The robot's control case needs a lid that is also its operating panel. Take the middle of the lid's underside as zero, y positive to the rear.

The case below is 314 mm wide and 394 mm long, its floor 79 mm down. It hangs between rails with 320 mm between them, and its flanges lie on the rails out to x ±175. Six M4 screws go down at x ±165, y 0 and ±168, on stop rings that leave 2 mm for a foam gasket.

Controls: 22 mm push button at (-75, -145), 22 mm emergency stop at (0, -145), and a potentiometer with a 7 mm neck at (75, -145). People hit the stop hard. Cable fittings on the case's rear wall reach up to 18.5 mm below zero.

The case's front should look closed and shed rain. 300 a year, outdoors.

Hands strike this panel, so I use 2 mm 5052 aluminium, laser cut, folded and powder coated. The flat top is 350 x 400 mm and covers the flanges on both rails.

At the front it folds down 79 mm as an apron, level with the case's floor. Rain runs off in front of the gasket and the case shows no joint there. At the rear a 17 mm lip folds down. It drips water clear of the seam and stiffens the edge, which keeps the lid flat on its foam between screws. It ends 1.5 mm above the cable fittings.

Both folds are 314 mm wide, so they drop between the rails, and the top is notched beside them for the bends. Inside, each stands 1 mm off the case.

The controls have 22.3 and 7.3 mm holes, and the screws 4.5 mm.

CAD program (FreeCAD, mm):

```python
"""Lid."""

import FreeCAD as App
import Part
from FreeCAD import Vector

SHEET = 1.5  # end covers, control case
TOP_SHEET = 2  # decks and lid, which hands press on
RAIL = 40  # profile 40 x 40, groove 8
RAIL_Z = 181
RAIL_TOP = RAIL_Z + RAIL / 2
TOP_SCREW_X = 165  # decks and lid are screwed into the rails' inner corners
TOP_W = 350  # decks and lid
CLEAR = {3: 3.4, 4: 4.5, 5: 5.5, 6: 6.6, 8: 9}  # clearance holes, ISO 273
FOAM_SET = 2
CASE_W = 314
CASE_H = 77
CASE_Z = RAIL_TOP + SHEET - CASE_H
LID_Z = RAIL_TOP + SHEET + FOAM_SET
LID_L, LID_RELIEF, LID_SCREW_PITCH = 400, 1, 168
LID_FOLDS = ((-1, LID_Z - CASE_Z), (1, 17))  # an apron over the case's front; at the rear a drip lip that keeps the lid flat on its gasket
CONTROL_Y, CONTROL_PITCH = -145, 75  # from the lid's middle
BUTTON_HOLE = 22.3
POT_HOLE = 7.3


def strip(points, thickness):
    """The section of a sheet folded at a right angle along the three points of its middle, on an inside radius of one thickness."""
    first, corner, last = points
    u = (first - corner).normalize()
    v = (last - corner).normalize()
    diagonal = (u + v).normalize()
    centre = corner + (u + v) * (1.5 * thickness)
    half = thickness / 2
    inner, outer = thickness, 2 * thickness
    edges = [
        Part.LineSegment(first + v * half, centre - v * inner),
        Part.Arc(centre - v * inner, centre - diagonal * inner, centre - u * inner),
        Part.LineSegment(centre - u * inner, last + u * half),
        Part.LineSegment(last + u * half, last - u * half),
        Part.LineSegment(last - u * half, centre - u * outer),
        Part.Arc(centre - u * outer, centre - diagonal * outer, centre - v * outer),
        Part.LineSegment(centre - v * outer, first - v * half),
        Part.LineSegment(first - v * half, first + v * half),
    ]
    return Part.Face(Part.Wire([e.toShape() for e in edges]))


LID_SCREWS = [(s * TOP_SCREW_X, k * LID_SCREW_PITCH) for s in (-1, 1) for k in (-1, 0, 1)]


def plate(width, length, y=0):
    """A flat piece of the lid's sheet, centred on x = 0 and the given y."""
    return Part.makeBox(width, length, TOP_SHEET, Vector(-width / 2, y - length / 2, 0))


def lid_top():
    """The lid's flat top, notched where its apron and its drip lip fold down."""
    top = plate(TOP_W, LID_L)
    top = top.makeFillet(2, [e for e in top.Edges if abs(e.Length - TOP_SHEET) < 1e-6])
    notches = [plate(CASE_W + 2 * TOP_SHEET, 2 * (2 * TOP_SHEET + LID_RELIEF), s * LID_L / 2) for s in (-1, 1)]
    top = top.cut(notches).fuse(plate(CASE_W, LID_L - 4 * TOP_SHEET)).removeSplitter()
    holes = [(x, y, CLEAR[4]) for x, y in LID_SCREWS]
    holes += [(x, CONTROL_Y, BUTTON_HOLE) for x in (-CONTROL_PITCH, 0)]
    holes.append((CONTROL_PITCH, CONTROL_Y, POT_HOLE))
    return top.cut([Part.makeCylinder(d / 2, TOP_SHEET + 2, Vector(x, y, -1)) for x, y, d in holes])


end, top = (LID_L - TOP_SHEET) / 2, TOP_SHEET / 2
folds = []
for s, drop in LID_FOLDS:
    points = [Vector(-CASE_W / 2, y, z) for y, z in ((s * (end - 3 * TOP_SHEET), top), (s * end, top), (s * end, -drop))]
    folds.append(strip(points, TOP_SHEET).extrude(Vector(CASE_W, 0, 0)))

result = lid_top().multiFuse(folds).removeSplitter()
Part.show(result)
```
